- Two of these blocks, one on each side, carry the shaft on which a load port's door arm rocks by 9.6°.
- Datum: the shaft's axis, and the arm's middle plane for sideways sizes.
- The carriage's mounting face is 68 mm in front of the axis. It offers two M6 x 25 screws in Ø7 holes through its 12 mm plate, 13 mm above and below axis height, and a Ø5 dowel at axis height standing 8 mm proud; all are 49 mm from the middle plane.
- To be housed: a shaft seal 15 x 28 x 4.5 at 41 to 45.5 mm, and a ball bearing 12 x 28 x 8 at 46 to 54 mm. A Ø17 sleeve bears on the bearing's inner ring from outside.
- Room: the arm's side is at 40 mm, another moving arm at 58 mm.
- Load on each: 330 N toward the carriage, 290 N away from it, 45 N down.
- Clean room; 800 a year.

Stress does not size this block. Even across the bore, 290 N over some 220 mm² is only 1.3 MPa. What matters is a true bearing seat and shafts that do not bind.

I mill it from 15.88 mm plate of 6061, 40 mm high, which leaves 6 mm above and below the bore. Seal and bearing share one bore of 27.99 mm, 13 mm deep from the inner face, with a lead-in chamfer. The remaining 2.9 mm wall is the bearing's shoulder. It has a 17.5 mm hole for the sleeve, and a shallow 22 mm relief keeps it off the inner ring.

The dowel sits in a groove 5.03 mm wide that runs through the block's thickness. It fixes height only, so each block can settle sideways where its bearing puts it before the two M6 screws are tightened. Seat, outline and groove are cut in one set-up, which ties the shaft's height to the dowel.

The part in OpenSCAD (millimetres):

```openscad
// Pivot block. One of two cheeks outside the door arm. Bearing and seal go in from the inner face, y = 0; its dowel lies in a cross groove and gives only its height.

$fn = 96;
eps = 0.01;

DOWEL = [5, 16];
BEARING_TIGHT = 0.01;  // M7 seats, k6 shafts
EASY = 0.03;  // the dowel's groove is milled so much over size
LEAD_IN = 0.5;  // chamfer at the mouth of a seat

PLATE_FRONT = 16;
PIVOT_X = -28;
ARM_X = [-20.5, 21];
FORK_H = 40;
FORK_INSIDE = 41;
FORK_T = 15.88;
BEARING_Y = 46;
PIVOT_BEARING = [12, 17.1, 28, 8];  // 6001
COLLAR_D = 17;
LIFT_GUIDE_HEIGHT = 24;
CARRIAGE_T = 12;
CARRIAGE_X = PLATE_FRONT + LIFT_GUIDE_HEIGHT + CARRIAGE_T;
FORK_ROOT = CARRIAGE_X - CARRIAGE_T - PIVOT_X;

// Pivot block screws, ISO 4762
SCREW_D = 6;
SCREW_PITCH = 1;
SCREW_LENGTH = 25;
SCREW_SPACING = 26;
thread_depth = ceil(2 * (SCREW_LENGTH - CARRIAGE_T + 1.5 * SCREW_PITCH)) / 2;

seat_d = PIVOT_BEARING[2] - BEARING_TIGHT;
floor_y = BEARING_Y + PIVOT_BEARING[3] - FORK_INSIDE;

// A hole from z0 to z1, its mouth overlapping the face at z0.
module drill(d, z0, z1) {
    translate([0, 0, z0 - eps])
        cylinder(d = d, h = z1 - z0 + eps);
}

// Chamfers the mouth of a hole that goes up from z = 0.
module lead_in(d, size = LEAD_IN) {
    translate([0, 0, -eps])
        cylinder(r1 = d / 2 + size + eps, r2 = d / 2, h = size + eps);
}

module blind_thread(d, pitch, depth) {
    drill(d, 0, depth);
    drill(d - pitch, depth, depth + 3 * pitch);
}

module slot(length, d) {
    hull()
        for (x = [-length / 2, length / 2])
            translate([x, 0]) circle(d = d);
}

module profile() {
    difference() {
        translate([ARM_X[0], -FORK_H / 2])
            square([FORK_ROOT - ARM_X[0], FORK_H]);
        circle(r = COLLAR_D / 2 + 0.25);
        translate([FORK_ROOT, 0])
            slot(DOWEL[1], DOWEL[0] + EASY);
    }
}

module cheek() {
    difference() {
        rotate([-90, 0, 0])
            difference() {
                linear_extrude(FORK_T) profile();
                drill(seat_d, 0, floor_y);
                lead_in(seat_d);
                drill(22, floor_y, floor_y + 0.5);  // frees the inner ring
            }
        for (z = [-SCREW_SPACING / 2, SCREW_SPACING / 2])
            translate([FORK_ROOT, FORK_T / 2, z])
                rotate([0, -90, 0])
                    blind_thread(SCREW_D, SCREW_PITCH, thread_depth);
    }
}

cheek();
```
